The round base of a robot arm is open underneath, where wires hang in it. This part closes the opening before the base is bolted to its pedestal. Heights are measured up from the base's mounting face.

- Recess in the base: 104.6 mm across, 4.5 mm deep.
- Seat at the recess's floor: a flat ring from 84 to 104.6 mm across.
- The seat has four M3 threads on a 94 mm circle, 90° apart.
- Nothing, screw heads included, may reach the mounting face, or the base will rock.
- It carries only the weight of a few wires.
- Indoor use, with dust; it can be removed with a hand key.
- 4,000 a year.

This is a lid with almost no load, so a flat disc will do: 2 mm aluminium 5052-H32, laser-cut and tumbled to take the burr off. It needs no bend and no tool of its own.

The depth decides the thickness. An M3 button head is 1.65 mm high, so 4.5 - 2 - 1.65 leaves 0.85 mm between the heads and the mounting face.

The disc is 104 mm across, which gives 0.3 mm of play all round in the recess. It rests on 10 mm of seat. Four plain 3.4 mm holes on the 94 mm circle give each screw 0.2 mm of play, less than the rim has, so the screws rather than the recess place the disc.

The part in build123d (millimetres):

```python
"""Base cover. z = 0 is its underside, which sits 2.5 mm above the base's mounting face."""

from functools import cache
from build123d import *

CLEAR = {2: 2.4, 2.5: 2.9, 3: 3.4, 4: 4.5, 5: 5.5, 6: 6.6, 8: 9}
COVER_R = 52
COVER = 2
COVER_CIRCLE = 47
UP = (Align.CENTER, Align.CENTER, Align.MIN)


def polar(radius, angle, z=0):
    return Rot(0, 0, angle) * Pos(radius, 0, z)


def circle_of(radius, count, z=0, start=None):
    """Evenly spaced places; without a start angle they straddle the X axis."""
    return [polar(radius, (180 / count if start is None else start) + 360 * k / count, z) for k in range(count)]


@cache
def make_base_cover():
    with BuildPart() as cover:
        Cylinder(COVER_R, COVER, align=UP)
        with Locations(circle_of(COVER_CIRCLE, 4)):
            Hole(CLEAR[3] / 2)
    return cover.part


result = make_base_cover()
```
